Behind a small sheet cover on a welding robot's cast base sits the battery that keeps its encoders counting, and this part seals that cover to IP54 against dust and splashes, with some oil about. The cover is 132 by 82 mm with 10 mm corner radii and 2 mm thick; it closes a 104 by 56 mm window in a milled face, and four M4 screws at 118 by 68 mm, centred on the window, pull it down. Yearly need: 300.

The cover and the window leave a frame 14 mm wide at the ends and 13 mm along the sides, and the gasket uses all of it. The screws pass through the frame, so their holes are 4.5 mm, which leaves at least 3.5 mm of rubber round each.

NBR stands oil. I choose soft closed-cell NBR sponge 3 mm thick and squeeze it to 2 mm, which closes small unevenness in the milled face.

Solid sheet, 1 mm thick and squeezed to 0.8 mm, would lose its squeeze midway along the long sides, and so miss IP54. Solid NBR of about 5 MPa stiffness asks at least 1 MPa for 20%, which is 13 N per mm of side; over the 118 mm between screws that would bow the 2 mm steel cover by about 1.1 mm, even with its ends held, and the squeeze is only 0.2 mm. At about 0.08 MPa the sponge loads the side with 1 N per mm and bows the cover by less than 0.5 mm, so at least half of the 1 mm squeeze is left in the middle. The screws are tightened only until the sponge is 2 mm thick, about 1.4 turns after the cover first touches it, and held by thread locker. They are 10 mm long, so 6 mm is left for the base's threads.

A water jet cuts the frame straight from the drawing, so 300 a year need no cutting die. A laser won't do, as NBR sponge is mostly blended with PVC, which gives off hydrogen chloride under it.

The model, in FreeCAD:

```python
"""Battery gasket."""

import FreeCAD as App
import Part
from FreeCAD import Vector

CLEARANCE = {3: 3.4, 4: 4.5, 5: 5.5, 6: 6.6, 8: 9, 10: 11, 12: 13.5, 16: 18}  # ISO 273
GASKET_T = 3  # closed-cell sponge, as cut


def corners(dx, dy):
    return [(i * dx / 2, j * dy / 2) for i, j in ((1, 1), (-1, 1), (-1, -1), (1, -1))]


BATTERY_WINDOW = (104, 56)
BATTERY_COVER = (132, 82)
BATTERY_BOLTS = (4, corners(118, 68))


def oblong(w, h, r, t):
    """A flat piece on z = 0 with rounded corners."""
    box = Part.makeBox(w, h, t, Vector(-w / 2, -h / 2, 0))
    upright = [e for e in box.Edges if e.BoundBox.ZLength > t / 2]
    return box.makeFillet(r, upright)


outline = oblong(*BATTERY_COVER, 10, GASKET_T)
window = oblong(*BATTERY_WINDOW, 10, GASKET_T)
m, spots = BATTERY_BOLTS
holes = [Part.makeCylinder(CLEARANCE[m] / 2, GASKET_T, Vector(x, y, 0)) for x, y in spots]

frame = outline.cut([window] + holes)

result = frame
Part.show(result)
```
